- This is the visible top shell of a palm-sized quadcopter, gripped in the fingers when the battery is changed.
- Datum: body axis, x forward, z up. The lower shell meets it at z = 0, radius 15 mm, with a locating strip 0.7 mm high and 0.45 mm thick round the tail.
- Four 1.4 mm tapping screws come from below at (±12.5, ±11.4) and end at z = 6.1. They clamp a circuit board whose top is at z = 1.6.
- Round arms with 4.8 mm radius collars leave at 40° to x, on lines through (±25, ±25, 0).
- Side rails cover y = 13.9 to 15.1, up to z = 5.4, for x = ±9.3.
- A translucent band 8 mm wide, centred at x = -1, lies flush over lamps on the board. Barbs at its ends hook inward under this shell's edge at z = 5.4, and the rails keep them there. A status lamp sits at (-10.1, -8.7).
- The nose joins at x = 21. A 0.6 mm upright board behind it, from x = 16.8, tops out at z = 11.2.
- 100,000 a year.

The shell is what the buyer sees, so it is ABS with a fine spark-eroded texture, about Ra 2 µm, a 0.9 mm wall and no screw through the top. All inner features draw downward with the core.

Four bosses, 2.9 mm across at their tips, press on the board at z = 1.6 and give the screws 4.5 mm of length. Their 1.1 mm pilot holes have a lead-in and run up to the skin, which removes much of the lump but not all. The boss walls are still 1.0 mm thick where they meet the 0.9 mm skin, and a glossy surface allows about 0.5 mm, so sink marks would show on a polished skin. Walls of 0.5 mm would leave only 0.35 mm of plastic round a 1.4 mm screw, and split. The outer skin therefore has the texture, which hides the marks. It wants about 1° of draft, and the round skin has that from 0.3 mm above the rim. The sides of the band's groove and the flats beside the rails stand upright, so they stay smooth.

For the band, the wall steps inward: a groove 8.2 mm wide and 0.95 mm deep over a bed of the same 0.9 mm thickness. Three windows of 6.4 x 5.6 mm let the lamps through, and a 1.3 mm hole shows the status lamp.

The rim is notched round the arms with 0.05 mm clearance. Beside the rails it is cut flat and laps 1.2 mm behind them, except under the band, where it ends at z = 5.4 for the barbs. Two short ribs steady the upright board's top edge, and a third between them stops it from rising. At 0.8 to 1.0 mm these ribs are as thick as the skin and sink it too. The pair cannot be thinned to 0.5 mm, because its 0.5 mm lead-in would leave nothing at the tips. The ribs are no thicker than the boss walls, so the texture hides their marks as well.

The part in build123d (millimetres):

```python
"""Canopy."""

import functools
import math
from build123d import *

BODY_R = 15
DOME_R = 17
TIP_X = 26.8
SHOULDER_R = 8
WALL = 0.9
STOUT_WALL = 1
PLAY = 0.1  # between mouldings
DRAFT, SHUT_OFF = 1, 3  # on walls, and where steel closes on steel
SHELL_END_X = 21
LAP_H, LAP_HALF = 0.7, 9.5  # lap joint round the tail
PEEP_AT, PEEP_D = (-10.1, -8.7), 1.3  # hole over the status lamp
DOME_X = TIP_X - DOME_R
ROTOR_PITCH = 50
ARM_ANGLE = 40
ROOT_R = 4.8  # collar that fills the canopy's notch
ROOT_Y = 13.3  # inner end of the arms
RAIL_HALF = 9.3
RAIL_IN = 13.9
RAIL_H = 5.4
RAIL_LAP = 1.2  # the canopy's edge behind the rail
RIB, RIB_DRAFT = 0.8, 0.6
BAND_X, BAND_W = -1, 8
WINDOW_Y, WINDOW = (-7, 0, 7), (6.4, 5.6)  # under the band
SCREW_X, SCREW_Y = 12.5, 11.4
PILOT_D = 1.1
BOSS_D = 2.9
BOARD_T, CAMERA_BOARD_T = 0.6, 0.6
CAMERA_BOARD_X = 16.8
CAMERA_BOARD_TOP = 11.2
ROTORS = (("front left", 1, 1, -1, 40), ("front right", 1, -1, 1, -39), ("rear right", -1, -1, -1, 220), ("rear left", -1, 1, 1, 142))
CORNERS = [(sx, sy) for _, sx, sy, _, _ in ROTORS]
ARM_HEADINGS = [sy * (ARM_ANGLE if sx > 0 else 180 - ARM_ANGLE) for sx, sy in CORNERS]
PODS = [Location((sx * ROTOR_PITCH / 2, sy * ROTOR_PITCH / 2, 0), heading) for (sx, sy), heading in zip(CORNERS, ARM_HEADINGS)]
SCREWS = [(sx * SCREW_X, sy * SCREW_Y) for sx, sy in CORNERS]
BOARD_Z = STOUT_WALL
BOARD_TOP = BOARD_Z + BOARD_T
FAR = 100
ABOVE = (Align.CENTER, Align.CENTER, Align.MIN)


def lean(height, angle=DRAFT):
    return height * math.tan(math.radians(angle))


def span(x, y, z):
    """A box between pairs of coordinates."""
    (x0, x1), (y0, y1), (z0, z1) = sorted(x), sorted(y), sorted(z)
    return Solid.make_box(x1 - x0, y1 - y0, z1 - z0, Plane((x0, y0, z0)))


def turned(points, arc=360):
    """A solid of revolution about z from (radius, z) corners; a sector lies evenly about +x."""
    with BuildPart() as solid:
        with BuildSketch(Plane.XZ.rotated((0, 0, -arc / 2))):
            Polygon(*points, align=None)
        revolve(axis=Axis.Z, revolution_arc=arc)
    return solid.part


def post(x, y, z, draft=DRAFT):
    """A drafted rib that has the sizes x and y at its tip z[1] and widens toward its root z[0]."""
    more = lean(abs(z[1] - z[0]), draft)
    with BuildPart() as rib:
        for level, grown in ((z[0], more), (z[1], 0)):
            with BuildSketch(Plane.XY.offset(level)):
                with Locations((sum(x) / 2, sum(y) / 2)):
                    Rectangle(abs(x[1] - x[0]) + 2 * grown, abs(y[1] - y[0]) + 2 * grown)
        loft(ruled=True)
    return rib.part


@functools.cache
def capsule(inset=0.0):
    """The round body, so far under its skin."""
    slope = math.asin((BODY_R - SHOULDER_R) / (DOME_R - SHOULDER_R))
    shoulder_x = DOME_X + (DOME_R - SHOULDER_R) * math.cos(slope)
    blend = (DOME_X + (DOME_R - inset) * math.cos(slope), (DOME_R - inset) * math.sin(slope))
    with BuildPart() as solid:
        with BuildSketch(Plane.XY.rotated((-90, 0, 0))):
            with BuildLine():
                RadiusArc((inset - TIP_X, 0), (-blend[0], blend[1]), DOME_R - inset)
                RadiusArc((-blend[0], blend[1]), (-shoulder_x, BODY_R - inset), SHOULDER_R - inset)
                Line((-shoulder_x, BODY_R - inset), (shoulder_x, BODY_R - inset))
                RadiusArc((shoulder_x, BODY_R - inset), blend, SHOULDER_R - inset)
                RadiusArc(blend, (TIP_X - inset, 0), DOME_R - inset)
                Line((TIP_X - inset, 0), (inset - TIP_X, 0))
            make_face()
        revolve(axis=Axis.X)
    return solid.part


@functools.cache
def rods(radius, inner_y=ROOT_Y - 3):
    """Four rods along the arms, from the pods' axes inward to a distance from the middle plane."""
    with BuildPart() as solid:
        with Locations(*PODS):
            Cylinder(radius, ROTOR_PITCH * 0.6, rotation=(0, -90, 0), align=ABOVE)
        Box(FAR, 2 * inner_y, FAR, mode=Mode.SUBTRACT)
    return solid.part


def shell_end():
    """What is cut from the front of both shells to take the nose; its face leans back for draft."""
    with BuildPart() as solid:
        with BuildSketch(Plane.XZ):
            Polygon((SHELL_END_X, 0), (SHELL_END_X - lean(BODY_R, 0.6), -BODY_R), (FAR, -BODY_R), (FAR, BODY_R), (SHELL_END_X - lean(BODY_R, 0.6), BODY_R), align=None)
        extrude(amount=BODY_R, both=True)
    return solid.part


def lap(outer, top):
    """A strip round the tail's rim, inside the skin by `outer`."""
    with BuildPart() as strip:
        with Locations((-DOME_X, 0, 0)):
            Cylinder(DOME_R - outer, top, align=ABOVE)
            Cylinder(DOME_R - WALL - (outer < WALL / 2), top, align=ABOVE, mode=Mode.SUBTRACT)
        add(span((-FAR, -SHELL_END_X), (-LAP_HALF - top + LAP_H, LAP_HALF + top - LAP_H), (0, top)), mode=Mode.INTERSECT)
    return strip.part


def sleeve_x(radii, width):
    """A ring about the body's axis under the light band."""
    with BuildPart() as ring:
        with BuildSketch(Plane.XY.rotated((-90, 0, 0))):
            with Locations((BAND_X, sum(radii) / 2)):
                Rectangle(width, abs(radii[1] - radii[0]))
        revolve(axis=Axis.X)
    return ring.part


def board_ribs(y, z, lead_in):
    """Two ribs with the camera board's slot between them; it opens as a funnel at their tips."""
    middle, half, thick = CAMERA_BOARD_X + CAMERA_BOARD_T / 2, CAMERA_BOARD_T / 2 + 1.5 * PLAY, lead_in + 0.4
    deep = math.copysign(0.6, z[0] - z[1])
    with BuildPart() as ribs:
        add([post((middle + side * half, middle + side * (half + thick)), y, z, RIB_DRAFT) for side in (1, -1)])
        with BuildSketch(Plane.XZ):
            with Locations((middle, z[1])):
                Polygon((-half - lead_in, 0), (half + lead_in, 0), (half - PLAY / 2, deep), (PLAY / 2 - half, deep), align=None)
        extrude(amount=FAR, both=True, mode=Mode.SUBTRACT)
    return ribs.solids()


def canopy_notches():
    """Openings in the canopy's rim for the arms, the rails and the band's barbs."""
    notches = [rods(ROOT_R + PLAY / 2)]
    for side in (1, -1):
        notches.append(post((-RAIL_HALF - PLAY, RAIL_HALF + PLAY), (side * (ROOT_Y - 1), side * (BODY_R + 1)), (-1, RAIL_H - RAIL_LAP), SHUT_OFF))
        notches.append(post((BAND_X - BAND_W / 2 - PLAY, BAND_X + BAND_W / 2 + PLAY), (side * (ROOT_Y - 2), side * (BODY_R + 1)), (-1, RAIL_H), SHUT_OFF))
    return notches


def band_bed():
    """The sunk wall under the light band."""
    return sleeve_x((BODY_R - 2 * WALL - PLAY / 2, BODY_R - WALL / 2), BAND_W + 2 * WALL + 2 * PLAY) & span((-FAR, FAR), (-FAR, FAR), (RAIL_H, FAR))


with BuildPart() as canopy:
    add(capsule())
    add(capsule(WALL), mode=Mode.SUBTRACT)
    split(bisect_by=Plane.XY, keep=Keep.TOP)
    add(shell_end(), mode=Mode.SUBTRACT)
    add(lap(WALL / 2 - PLAY / 2, LAP_H + PLAY), mode=Mode.SUBTRACT)
    add(band_bed())
    add(sleeve_x((BODY_R - WALL - PLAY / 2, BODY_R + 1), BAND_W + 2 * PLAY), mode=Mode.SUBTRACT)
    add(canopy_notches(), mode=Mode.SUBTRACT)
    with Locations((0, RAIL_IN - PLAY / 2 + 1, 0), (0, PLAY / 2 - RAIL_IN - 1, 0)):  # flats behind the rails
        Box(2 * (RAIL_HALF + PLAY), 2, RAIL_H + 1, align=ABOVE, mode=Mode.SUBTRACT)
    with BuildSketch():  # the lamps shine through these
        with Locations(*[(BAND_X, y) for y in WINDOW_Y]):
            RectangleRounded(*WINDOW, 1)
        with Locations(PEEP_AT):
            Circle(PEEP_D / 2)
    extrude(amount=BODY_R + 1, mode=Mode.SUBTRACT)
    boss = turned([(0, BOARD_TOP), (BOSS_D / 2, BOARD_TOP), (BOSS_D / 2 + lean(BODY_R - BOARD_TOP, 0.7), BODY_R), (0, BODY_R)])
    for inside in [Pos(*at) * boss for at in SCREWS] + list(board_ribs((-2, 2), (BODY_R, CAMERA_BOARD_TOP - 0.8), 0.5)):
        add(inside & capsule(WALL / 2))
    add(span((CAMERA_BOARD_X - 0.3, CAMERA_BOARD_X + CAMERA_BOARD_T + 0.3), (-RIB / 2, RIB / 2), (CAMERA_BOARD_TOP + 2 * PLAY, BODY_R)) & capsule(WALL / 2))
    pilot = turned([(0, BOARD_TOP), (PILOT_D / 2 + 0.2, BOARD_TOP), (PILOT_D / 2, BOARD_TOP + 0.3), (PILOT_D / 2 - lean(BODY_R - BOARD_TOP, 0.55), BODY_R), (0, BODY_R)])
    add([Pos(*at) * pilot & capsule(WALL + PLAY) for at in SCREWS], mode=Mode.SUBTRACT)  # cored down to the wall, so that the skin sinks less; its texture hides the rest

result = canopy.part
```
